Under a laser cutter's table, a hopper leads hot slag to a drawer. This is its left wall. Datum: bed top (z = 0), machine centre line (x = 0), rear face of the front cross beam (y = 0, rear positive).

- The bed's opening ends at x = -341.5, y = 0 and y = 522.9, at tubes whose corners are rounded to 9.5 mm. The hopper must hang in it from the bed's top.
- The front wall's inner face is at y = 6; its left edge drops from x = -290, z = -37 to x = -190, z = -179, while it slopes back to y = 127.
- The upright rear wall's front face is at y = 521.4.
- The outlet's left edge is at x = -190, z = -179.
- The table frame's outer face is at x = -292.4. Slag must not fall between it and the bed.
- The cutting beam reaches x = -200.
- 120 a year.

Slag has to slide, so the wall runs 100 mm inward over a 142 mm drop, about 55 degrees from level. Its front edge tapers to meet the sloping front wall.

Most of the wall lies outside the beam's reach; only the lowest 17 mm or so of the slope is under the field. I therefore use 1.52 mm DC01, accepting that this strip wears first. It is laser cut, folded and welded to its neighbours, then oiled. Paint would burn.

Above the slope, the upright rim turns outward into a flat gutter. This closes the gap beside the table, and laps the side beam by 8 mm. Its ends also reach 8 mm over the front and middle cross beams, so the hopper hangs on the bed without brackets. The laps end on the tubes' rounded corners, 1.5 mm short of the flat, so it settles by about 0.1 mm. The rim's front edge is held 0.35 mm off the front wall as a weld gap; down the slope the two walls' edges meet.

A plain bend relief at the gutter's front end would leave a notch beside the table, 3.7 mm wide and 6.4 mm long, and let small slag fall past the hopper. The front end therefore runs on beside the bend to x = -291.5, which is 0.9 mm past the table frame's face, so nothing falls straight through. The frame's lower corner is rounded to 8 mm and clears it by 1.6 mm; only a grain small enough to roll in there can still miss the hopper. The relief is now a slit, 0.35 mm wide and 4.6 mm long, which is fused shut when the hopper is welded.

The part in CadQuery (millimetres):

```python
"""Hopper side left, drawn as the right one and mirrored.

In the result X points to the front, Y inward from the rim's inner face, and Z up.
From the brief's datum, a point lies at x = Y - 290, y = 456.9 - X, z = Z - 435.
"""

import math
import cadquery as cq

SHEET = 1.52
PLATE = 3.04
TUBE = 101.6
TUBE_W = 127
BED_X, BED_Y, BED_TOP = 405, 558.5, 435
BED_INNER = BED_X - TUBE_W / 2
WELL_Y = (TUBE - BED_Y, 66)
HOPPER_X, HOPPER_KNEE, OUTLET_X, OUTLET_Y, OUTLET_Z = 290, 398, 190, (-330, 47), 256
HOPPER_PLAY = 3  # to the front cross beam: the hopper hangs on its gutters and is screwed to the middle one
HOPPER_Y = (WELL_Y[0] + HOPPER_PLAY + PLATE, WELL_Y[1] - SHEET)
WELD_GAP = 0.35
GUTTER_LAP = 8


def block(x, y, z):
    size = (x[1] - x[0], y[1] - y[0], z[1] - z[0])
    return cq.Workplane("XY", origin=(x[0], y[0], z[0])).box(*size, centered=False)


def make_hopper_side_right():
    root, top, edge = (HOPPER_Y[0] + WELD_GAP, HOPPER_Y[1]), BED_TOP + SHEET, HOPPER_X - BED_INNER - GUTTER_LAP
    run, drop = HOPPER_X - OUTLET_X, HOPPER_KNEE - OUTLET_Z
    angle = math.atan2(run, drop)
    tangent = SHEET * math.tan(angle / 2)
    length = math.hypot(run, drop) - tangent
    bend_z = HOPPER_KNEE + tangent

    def bend(r, a):
        """A point (y, z) on the bend between the rim and the slope."""
        return (SHEET - r * math.cos(a), bend_z - r * math.sin(a))

    # an upright rim at y = 0, with a gutter beside the table, which laps the beams
    wall = (
        cq.Workplane("YZ", origin=(root[0], 0, 0))
        .moveTo(edge, top)
        .lineTo(-2 * SHEET, top)
        .tangentArcPoint((2 * SHEET, -2 * SHEET))
        .lineTo(0, bend_z)
        .threePointArc(bend(SHEET, angle / 2), bend(SHEET, angle))
        .lineTo(*bend(2 * SHEET, angle))
        .threePointArc(bend(2 * SHEET, angle / 2), (-SHEET, bend_z))
        .lineTo(-SHEET, BED_TOP - SHEET)
        .tangentArcPoint((-SHEET, SHEET))
        .lineTo(edge, BED_TOP)
        .close()
        .extrude(root[1] - root[0])
    )

    # below the rim a slope that runs in toward +y
    slope_plane = cq.Plane(
        origin=(0, *bend(SHEET, angle)),
        xDir=(1, 0, 0),
        normal=(0, math.cos(angle), math.sin(angle)),
    )
    slope = (
        cq.Workplane(slope_plane)
        .polyline([(root[0], 0), (root[1], 0), (HOPPER_Y[1], length), (OUTLET_Y[0], length)])
        .close()
        .extrude(-SHEET)
    )

    lap = block((WELL_Y[0] - GUTTER_LAP, WELL_Y[1] + GUTTER_LAP), (edge, -4 * SHEET), (BED_TOP, top))
    front = block((WELL_Y[0] - GUTTER_LAP, HOPPER_Y[0]), (edge, -SHEET), (BED_TOP, top))  # the front end runs on beside the bend; the slit between them is welded shut
    return wall.union(slope).union(lap).union(front)


result = make_hopper_side_right().mirror("YZ")
```
